Needed: a cover and tie for the rear of an open-topped fan tray, which also stops the module if someone inserts it upside down. Quantity 50,000 a year.

Datum: module centreline x, front face y, underside z.
- The tray's walls are 92 mm apart outside and 90 mm inside. Their tops lie at z 40 from y 90.85 to the tray's end at y 119.
- Each wall has a 3.3 mm countersunk hole for a flush M3 screw at y 103.5, z 35.5.
- Nothing may rise above z 41.
- Fans and the film on them end at y 89.5; cable bundles below reach z 39.
- The host's card socket is centred 7 mm above the tray's underside, with its mouth at y 110.5. The right way up, the module must pass over it freely. Inverted, it must stop before its own card, which ends at y 119, comes near any contact.
- The strap must earth to the tray.

A flat 1 mm plate, y 91 to 119, lies on the wall tops and finishes level at z 41. It is DC01 steel, zinc-plated, from a progressive die.

To tie the walls, a lug 13 mm wide folds down inside each one. The screws come from outside, so the lugs carry the threads: drawn collars give 2.1 mm of M3 thread, about four turns. The corners ahead of and behind each lug stay on the wall and carry the plate. Reliefs 1.2 mm wide separate them from the bends.

The stop is a tab 20 mm wide, folded down behind the rear edge to z 30. The right way up it passes well above the socket. Inverted, it covers the lowest 11 mm of the module, just where the socket lies. Its rear face is at y 121.3, so it meets the socket's mouth with the module still 10.8 mm out. The tab's corners are rounded to 2 mm.

The model, in OpenSCAD:

```openscad
// Rear strap.

$fn = 96;

W = 92;
H = 41;
D = 119;
T = 1;  // sheet
R = 0.8;  // inside radius of all its bends
BEND = T + R;
REAR_STRAP = 91;  // its front edge
LUG_Y = 103.5;  // the rear strap's lugs
LUG_W = 13;
LUG_H = 9.5;
RELIEF = 1.2;
TAIL = 0.5;  // flat before the bend of the tabs on the rear edges
TAIL_R = 2;  // their corners
STOP_W = 20;  // upside down, this tab of the rear strap strikes the host's socket
STOP_H = 11;
M3 = 3;
COLLAR_H = 1.1;
LUG_SCREW_Z = 35.5;

root = W / 2 - T - BEND;
eps = 0.01;

function arc(centre, r, from, to, steps = 24) =
    [for (i = [0:steps]) let (a = from + (to - from) * i / steps) centre + r * [cos(a), sin(a)]];

// A rectangle that stands on y = 0, with its upper corners rounded.
module arch(width, height, r) {
    hull() {
        translate([-width / 2, 0])
            square([width, height - r]);
        for (s = [-1, 1])
            translate([s * (width / 2 - r), height - r])
                circle(r);
    }
}

// A drawn collar behind a sheet whose outer face lies on z = 0.
module collar() {
    translate([0, 0, -T - COLLAR_H])
        cylinder(d = M3 + T, h = COLLAR_H + eps);
}

// A tab turned up behind the rear edge of a sheet that lies on z = 0.
module tail_tab(width, height) {
    centre = [D + TAIL, BEND];
    intersection() {
        rotate([90, 0, 90])
            linear_extrude(width + 2 * eps, center = true)
                polygon(concat(
                    [[D - eps, 0]],
                    arc(centre, BEND, -90, 0),
                    [[D + TAIL + BEND, height + eps], [D + TAIL + R, height + eps]],
                    arc(centre, R, 0, -90),
                    [[D - eps, T]]
                ));
        translate([0, D + TAIL + BEND + 1, -eps])
            rotate([90, 0, 0])
                linear_extrude(TAIL + BEND + 2)
                    arch(width, height + eps, TAIL_R);
    }
}

module reliefs() {
    size = [2 * (W / 2 - root + R), LUG_W + 2 * RELIEF, T + 2 * eps];
    for (s = [-1, 1])
        translate([s * W / 2, LUG_Y, H - T / 2])
            cube(size, center = true);
}

module strap() {
    difference() {
        translate([0, REAR_STRAP, H - T])
            linear_extrude(T)
                offset(r = T / 2)
                    offset(delta = -T / 2)
                        translate([-W / 2, 0])
                            square([W, D - REAR_STRAP]);
        reliefs();
    }
}

// Lugs, bent down from a strip across the strap
module lugs() {
    translate([0, LUG_Y, H - LUG_H])
        rotate([90, 0, 0])
            linear_extrude(LUG_W, center = true)
                difference() {
                    arch(W - 2 * T, LUG_H, BEND);
                    translate([0, -eps])
                        arch(W - 4 * T, LUG_H - T + eps, R);
                }
}

module stop() {
    translate([0, 0, H])
        rotate([0, 180, 0])
            tail_tab(STOP_W, STOP_H);
}

module screw_holes() {
    translate([0, LUG_Y, LUG_SCREW_Z])
        rotate([0, 90, 0])
            cylinder(d = M3, h = W, center = true);
}

difference() {
    union() {
        strap();
        lugs();
        stop();
        for (s = [-1, 1])
            translate([s * (W / 2 - T), LUG_Y, LUG_SCREW_Z])
                rotate([0, 90 * s, 0])
                    collar();
    }
    screw_holes();
}
```
